- Supports the copper leaf under the hinge of a fuse carrier, so that contact pressure lasts when the copper relaxes.
- Datum: two 5 mm rivets at 15 mm centres that hold the leaf on a cradle's steel floor.
- Leaf: 30 mm wide, 1 mm thick. It lies flat for 10 mm from the rivets and then rises at 70° to the floor. A pad sloping at 38° follows, then a curled lead-in.
- A cam presses the pad 45 mm above the floor and 31 mm from the rivets, pushing it back 3 mm when the carrier shuts.
- This part should add 5 to 10 N there.
- The cradle's cheeks are 43 mm apart.
- 20,000 are needed yearly, for twenty years outdoors at -30 to +40 °C.

A short, steep leaf leaves little length for a spring, so thickness decides the force.

- **Thickness:** 0.6 mm. Taken as a 48 mm cantilever, the strip gives 3 x 193,000 x 0.54 / 48³ = 2.8 N/mm, or about 8 N over 3 mm. A 1 mm strip would be 4.6 times as stiff and press with nearly 40 N. The real force is to be tested.
- **Shape:** it follows the leaf's underside from the floor to the pad and ends 3 mm past the cam's line of contact. The curled lead-in beyond stays free to guide the cam.
- **Fixing:** two 5.5 mm holes put it under the leaf on the same rivets.

Hard 301 strip keeps its force where copper does not, and it needs no coating. It is stamped and overbent so that it presses on the leaf once riveted. Its inside radii are 5.5 mm or more, about nine thicknesses, which hard strip can take.

CAD program (build123d, mm):

```python
"""Lower backing spring. The origin is not at the rivets: they stand at x = 193, y = -7.5 and 7.5, on the cradle's floor at z = 74. The strip rises toward -x."""

from math import cos, radians, sin
from build123d import *

SHED_D = (95, 79)
FITTING_FLAT = 19
AXIS_Z = SHED_D[0] / 2
PLATE_T = 5
PLATE_Z = AXIS_Z + FITTING_FLAT
PLATE_TOP = PLATE_Z + PLATE_T
LOWER_TERMINAL_X = 238
WINDOW_X = 213
CLIP_L = 28
CRADLE_T = 2.5
LEAF_W = 30
LEAF_T = 1.2
LOWER_LEAF_T = 1
BACKING_T, LOWER_BACKING_T, BACKING_R = 1, 0.6, 5
POST_X, PAD_ENDS, CURL_L, CURL_ANGLE = 183, (8, -10), 7, 45  # the lower leaf
LEAF_RIVET_X = 193
RIVET_PITCH = 15
RIVET_HOLE = 5.5
TRUNNION_AT = (186, 0, 138)
CAM_REACH = 30
CAM_R = 5
CAM_TILT = 54
PAD_SLOPE = 16
CAM = Pos(TRUNNION_AT) * Rot(0, CAM_TILT, 0)
PAD = CAM * Pos(0, 0, CAM_R - CAM_REACH) * Rot(0, -PAD_SLOPE, 0) * Pos(0, 0, -CAM_R - LOWER_LEAF_T / 2)


def at(frame, x=0, z=0, y=0):
    return (frame * Pos(x, y, z)).position


def xz(frame, x=0, z=0):
    return at(frame, x, z).X, at(frame, x, z).Z


def polar(start, length, angle):
    return start[0] + length * cos(radians(angle)), start[1] + length * sin(radians(angle))


def strip(points, radii, t, shift=0):
    """The edge view of bent strip, from a line and its bend radii; shift moves it to the line's left."""
    with BuildLine() as path:
        FilletPolyline(*points, radius=radii)
    with BuildSketch() as sketch:
        for edge in path.wire().order_edges():
            left, right = [[edge @ u + (edge % u).rotate(Axis.Z, 90) * (shift + s * t / 2) for u in (0, 0.5, 1)] for s in (1, -1)]
            with BuildLine():
                for side in (left, right):
                    Line(side[0], side[2]) if edge.geom_type == GeomType.LINE else ThreePointArc(*side)
                Line(left[0], right[0])
                Line(left[2], right[2])
            make_face()
    return sketch.sketch


def round_ends(part, line, radius):
    """Rounds the four corners of a strip."""
    for x, z in (line[0], line[-1]):
        end = min(part.faces(), key=lambda face: (face.center() - Vector(x, 0, z)).length)
        fillet(end.edges().sort_by(SortBy.LENGTH)[:2], radius)


def rivets(z, *rows):
    return [Pos(x, side * RIVET_PITCH / 2, z) for x in rows for side in (-1, 1)]


UNDER_Z, FLOOR_Z = PLATE_Z - LOWER_LEAF_T / 2, PLATE_TOP + CRADLE_T + LOWER_BACKING_T + LOWER_LEAF_T / 2
LOWER_LEAF = [(LOWER_TERMINAL_X + CLIP_L / 2, UNDER_Z), (WINDOW_X + 2, UNDER_Z), (WINDOW_X - 2, FLOOR_Z), (POST_X, FLOOR_Z),
              *[xz(PAD, x) for x in PAD_ENDS], xz(PAD, *polar((PAD_ENDS[1], 0), -CURL_L, CURL_ANGLE))]  # inside the cradle
BACKED_BEND = BACKING_R + BACKING_T + LEAF_T / 2

line = [(LEAF_RIVET_X + 8, FLOOR_Z), *LOWER_LEAF[3:5], xz(PAD, -3)]
with BuildPart() as part:
    with BuildSketch(Plane.XZ):
        add(strip(line, BACKED_BEND, LOWER_BACKING_T, (LOWER_LEAF_T + LOWER_BACKING_T) / 2))
    extrude(amount=LEAF_W / 2, both=True)
    round_ends(part, line, 3)
    with Locations(*rivets(FLOOR_Z, LEAF_RIVET_X)):
        Hole(RIVET_HOLE / 2, PLATE_T)

result = part.part
```
